- Carries a 24 V vehicle's power units, 6 kg in all, on four rubber mounts with M6 threads.
- Room: a frame bay 680 mm wide; from the panel's centre, 260 mm forward and 218 mm rearward. The panel comes in from above, between welded post caps 620 mm apart.
- Units, by foot size in mm: traction driver 216 × 140; steering amplifier 166 × 90; converter 146 × 70; fuse box 186 × 50; safety controller 166 × 70; terminal box 146 × 50; main fuse and negative bar 146 × 32 each; two contactors 96 × 56.
- Each foot has two M5 screws on its long centre line, 9 mm from its ends.
- A cover stands on four M5 pillars at x ±228.6, y −185 and −88 (y rearward), where a driver reaches them between deck rollers.
- The traction driver sheds about 40 W through its foot.
- 60 a year; floor shocks.

With 40 W to lose from one foot, the panel should also be a heat spreader. Aluminium sheet does that, needs no paint and weighs 3.3 kg here.

At 620 × 400 mm it leaves 30 mm on each side of the bay and 18 mm behind, so it can move on its mounts. It has no play between the post caps, so it goes in bare with one side low: tilted by 10° it takes up 612 mm of their 620. The mounts sit near the corners, 580 × 360 mm apart, which keeps the panel from rocking.

The units stand in three rows. Fuse, contactors and negative bar are in front under the cover, so the heavy current runs along one row before it goes back to the traction driver. The fuse box, safety controller and terminal box come next, and the three power converters stand at the rear.

The sheet is 5 mm thick, so all 24 M5 holes are tapped directly, and units can be changed from above without a nut underneath. It is laser-cut flat and tapped in a jig.

The model, in CadQuery:

```python
"""Power panel."""

import cadquery as cq

CHAIN_PITCH = 12.7
ROLLER_PITCH = 18 * CHAIN_PITCH
POWER_W = 620
POWER_L = 400
POWER_T = 5
POWER_MOUNTS = [(sx * 290, sy * 180) for sx in (-1, 1) for sy in (-1, 1)]
POWER_UNITS = {"chopper": (-170, 80, 180, 140, 70), "amplifier": (40, 110, 130, 90, 50), "converter": (205, 110, 110, 70, 40),
               "branch fuses": (-130, -45, 150, 50, 45), "safety": (52, -35, 130, 70, 45), "terminals": (215, -15, 110, 50, 45),
               "fuse": (-185, -135, 110, 32, 24), "contactor": (-55, -135, 60, 56, 75), "second contactor": (50, -135, 60, 56, 75), "negative": (175, -135, 110, 32, 24)}  # x, y, length, width, height
COVER_PILLARS = [(s * ROLLER_PITCH, y) for s in (-1, 1) for y in (-185, -88)]  # a driver reaches them between the rollers
UNIT_EAR = 9
CLEAR = {3: 3.4, 4: 4.5, 5: 5.5, 6: 6.6, 8: 9, 10: 11, 12: 13.5}  # ISO 273 clearance holes
SIDES = (-1, 1)


def unit_screws(unit):
    x, y, length = POWER_UNITS[unit][:3]
    return [(x + s * (length / 2 + UNIT_EAR), y) for s in SIDES]


def make_power_panel():
    return (
        cq.Workplane("XY")
        .box(POWER_W, POWER_L, POWER_T, centered=(True, True, False))
        .edges("|Z")
        .fillet(10)
        .faces(">Z")
        .workplane(origin=(0, 0, 0))
        .pushPoints(POWER_MOUNTS)
        .hole(CLEAR[6])
        .pushPoints([at for unit in POWER_UNITS for at in unit_screws(unit)] + COVER_PILLARS)
        .hole(5)
    )


result = make_power_panel()
```
